- Last link of a robot arm: holds a force sensor and a small circuit board between the last joint and the tool flange.
- Datum: the joint's seam, measured toward the tool. The joint is 88 across, and its housing turns past this part, which therefore starts at 0.5.
- Joint side: a spigot 79.94 across enters to 11.5, with twelve radial M3 threads at 5.5. A rubber band lies over the screws, 1 deep and as far as 9.5, and presses a slide ring against the joint's housing, which seals the gap.
- Sensor: 72 across, from 29 to 43, with four M4 threads on a 58 circle in its near face. It is rated 160 N and 10 N m.
- Tool flange: 77 across from 41 to 49, then 63 across to 55.5. It moves slightly with the sensor and may touch nothing but a soft seal, an O-ring in the flange's own groove at 46.
- Board: 50 across, two M3 screws on a 41 circle, with tall parts underneath within a 32 circle.
- An M8 socket points sideways at 18.
- IP54. 40 a year.

All the interfaces but the socket share one axis, so this is a turned part, from 6061-T6 bar, drilled in a jig afterwards. The outside stays at 88 mm, in line with the joint.

A floor 4 mm thick at 25 mm carries the sensor below and the board above. A 3 mm deep recess of 72.06 centres the sensor, and four 4.5 mm holes take its screws. The floor is open in the middle, 32 mm across: the board's tall parts hang into it and the sensor's lead comes up through it.

Beyond the sensor the wall continues as a skirt to 49 mm, bored to 78. It clears the flange by 0.5 mm, a gap that a soft O-ring can close. The ring carries a little of the load past the sensor, so the sensor is zeroed and its reading checked with the ring in place.

At the joint the bore is 80, with twelve countersunk M3 holes in a shallow rebate for a sealing band. The wall at the socket is 7 mm, enough for its M8 thread. The socket's flat 10 mm collar can't seal on the round outside, where it gapes by 0.3 mm at its sides, so the thread makes the seal for IP54: the socket is screwed in with anaerobic thread sealant all round, of a grade that still lets it be unscrewed. It goes in before the board, while its lead can turn with it, and the sealant cures before the arm meets any coolant.

The model, in CadQuery:

```python
"""Tool housing. z = 0 is the joint's seam and the tool lies toward -z, so the brief's distances are negative here."""

import cadquery as cq

CLEAR = {2.5: 2.9, 3: 3.4, 4: 4.5, 5: 5.5, 6: 6.6, 8: 9, 10: 11}
SUNK_HEAD = 2.24  # ISO 10642, times d
LEAD_IN = 0.5
SLIP = 0.06
FLANGE_LINK = 116.55
GAP = 0.5  # between two links at a seam
BAND_T = 1

# The small size of joint
R = 44  # at the seams
PORT_Z = 61
BAND = 9  # width of the seam band's rebate
SCREW_EDGE = 5  # from the port's face to its screws
SPIGOT_R = 40
SPIGOT = 11
SEAM_SCREWS = (12, 3)  # count, thread

TOOL_Z = PORT_Z - FLANGE_LINK
TOOL_STEP = 6.5
TOOL_FLOOR, TOOL_FLOOR_T, TOOL_WELL, SOCKET_Z = -25, 4, 32, -18
TOOL_BOARD_SCREWS = 41
SENSOR_D = 72
SENSOR_CIRCLE = 58
SENSOR_TOP = TOOL_FLOOR - TOOL_FLOOR_T


def countersunk(d, depth):
    """The cutter of a countersunk hole that points in from the seam band's rebate, on the x axis."""
    head_r, hole_r = SUNK_HEAD * d / 2 + 0.2, CLEAR[d] / 2
    return (
        cq.Workplane("XZ", origin=(R - BAND_T, 0, -GAP - SCREW_EDGE))
        .polyline([(0.2, 0), (0.2, head_r), (0.2 - (head_r - hole_r), hole_r), (-depth, hole_r), (-depth, 0)])
        .close()
        .revolve(360, (0, 0), (1, 0))
    )


def make_tool_housing():
    skirt = TOOL_Z + TOOL_STEP
    bottom = -GAP - SPIGOT
    sensor_r = SENSOR_D / 2 + SLIP / 2

    housing = (
        cq.Workplane("XZ")
        .polyline([
            # bore with its lead-in and shoulder
            (SPIGOT_R + LEAD_IN, -GAP),
            (SPIGOT_R, -GAP - LEAD_IN),
            (SPIGOT_R, bottom),
            (SPIGOT_R - 3, bottom),
            # floor and the sensor's seat
            (SPIGOT_R - 3, TOOL_FLOOR),
            (TOOL_WELL / 2, TOOL_FLOOR),
            (TOOL_WELL / 2, SENSOR_TOP),
            (sensor_r, SENSOR_TOP),
            (sensor_r, SENSOR_TOP - 3),
            # skirt
            (SPIGOT_R - 1, SENSOR_TOP - 5),
            (SPIGOT_R - 1, skirt + 1),
            (SPIGOT_R - 0.5, skirt),
            (R - 1, skirt),
            (R, skirt + 1),
            # the band's rebate
            (R, -GAP - BAND),
            (R - BAND_T, -GAP - BAND),
            (R - BAND_T, -GAP),
        ])
        .close()
        .revolve(360, (0, 0), (0, 1))
    )

    # The radial screws of the seam; the x axis lies between two of them
    count, thread = SEAM_SCREWS
    screw = countersunk(thread, R - SPIGOT_R + 1)
    for k in range(count):
        housing = housing.cut(screw.rotate((0, 0, 0), (0, 0, 1), (180 + 360 * k) / count))

    floor = cq.Workplane("XY", origin=(0, 0, TOOL_FLOOR))
    sensor_holes = floor.polarArray(SENSOR_CIRCLE / 2, 45, 360, 4).circle(CLEAR[4] / 2).extrude(-TOOL_FLOOR_T)
    board_holes = floor.polarArray(TOOL_BOARD_SCREWS / 2, 135, 360, 2).circle(3 / 2).extrude(-TOOL_FLOOR_T)

    # sealed with thread sealant: the socket's flat collar gapes on the round outside
    socket = cq.Workplane("YZ", origin=(-R, 0, SOCKET_Z)).circle(8 / 2).extrude(R - SPIGOT_R + 4)

    return housing.cut(sensor_holes).cut(board_holes).cut(socket)


result = make_tool_housing()
```
